At the lower end of a floating pump shaft, one part has two jobs: clamp the thrust disc, and give an inductive sensor a face from which to read the shaft's height.

1. Disc: 5 mm thick, bore 10 mm. Its lower face is the datum.
2. Shaft end: 0.5 mm inside the datum, with an M6 thread 11.5 mm deep.
3. Room below: a fixed bore of 20 mm, down to 6.4 mm under the datum. The shaft moves up to 0.25 mm sideways there.
4. Sensor: 6 mm across, on the axis, looking up, with its face 5.5 mm under the datum. It needs an unbroken, flat magnetic face, true to the axis at 48,000 rpm.
5. The disc is pulled with up to 60 N.
6. High vacuum practice: no gas may stay trapped in the thread's hole.
7. It must come off for bearing service. 1,000 a year.

The sensor wants a magnetic face that can be ground flat, so the screw is stainless 420, turned in one piece with a large head. The head is 18 mm across and 5 high, which leaves a gap of 0.5 mm to the sensor. It clears the fixed bore by 1 mm and covers the disc round its 10 mm hole.

Trapped gas needs a way out, but a hole through the head would break the target. So a 1.5 mm hole runs from the thread's tip only to the middle of the head, where a 2 mm cross hole takes it out sideways. It leaves through two flats, 15 mm apart, which also take the spanner.

The M6 shank is 10 mm long and reaches 9.5 mm into the shaft. Under the head it is relieved to 4.6 mm over 2 mm, so the thread has a run-out and the head seats squarely. With the vent, that neck has 14.9 mm²; 60 N puts only 4 MPa on it, in addition to the tightening load.

The part in build123d (millimetres):

```python
"""Target screw. Clamps the thrust disc; its ground head is the axial sensor's target, so the vent leaves by the flats."""

from build123d import *

SHAFT_D = 18
TARGET_M = 6
TARGET_L = 10
TARGET_H = 5
TARGET_FLATS = 15
RELIEF_D = 4.6
RELIEF_W = 2
VENT_D = 1.5
UP = (Align.CENTER, Align.CENTER, Align.MIN)


def turned(*corners, datum=0):
    """A solid of revolution. A corner is (diameter, height), or (diameter, height, chamfer or fillet, size)."""
    with BuildPart() as p:
        with BuildSketch(Plane.XZ) as s:
            Polygon(*[(d / 2, z - datum) for d, z, *_ in corners], align=None)
            for d, z, ease, size in (c for c in corners if len(c) == 4):
                ease(s.vertices().sort_by_distance((d / 2, z - datum, 0))[0], size)
        revolve(axis=Axis.Z)
    return p.part


def target_blank(stock=0):
    return turned((0, -TARGET_H - stock), (SHAFT_D, -TARGET_H - stock), (SHAFT_D, 0), (RELIEF_D, 0), (RELIEF_D, RELIEF_W),
                  (TARGET_M, RELIEF_W), (TARGET_M, TARGET_L, chamfer, 0.7), (0, TARGET_L))


with BuildPart() as p:
    add(target_blank())
    Box(TARGET_FLATS, 2 * SHAFT_D, 3 * TARGET_L, mode=Mode.INTERSECT)
    with Locations((0, 0, -TARGET_H / 2)):
        Cylinder(VENT_D / 2, 2 * TARGET_L, align=UP, mode=Mode.SUBTRACT)
        Cylinder(1, SHAFT_D, rotation=(0, 90, 0), mode=Mode.SUBTRACT)

result = p.part
```
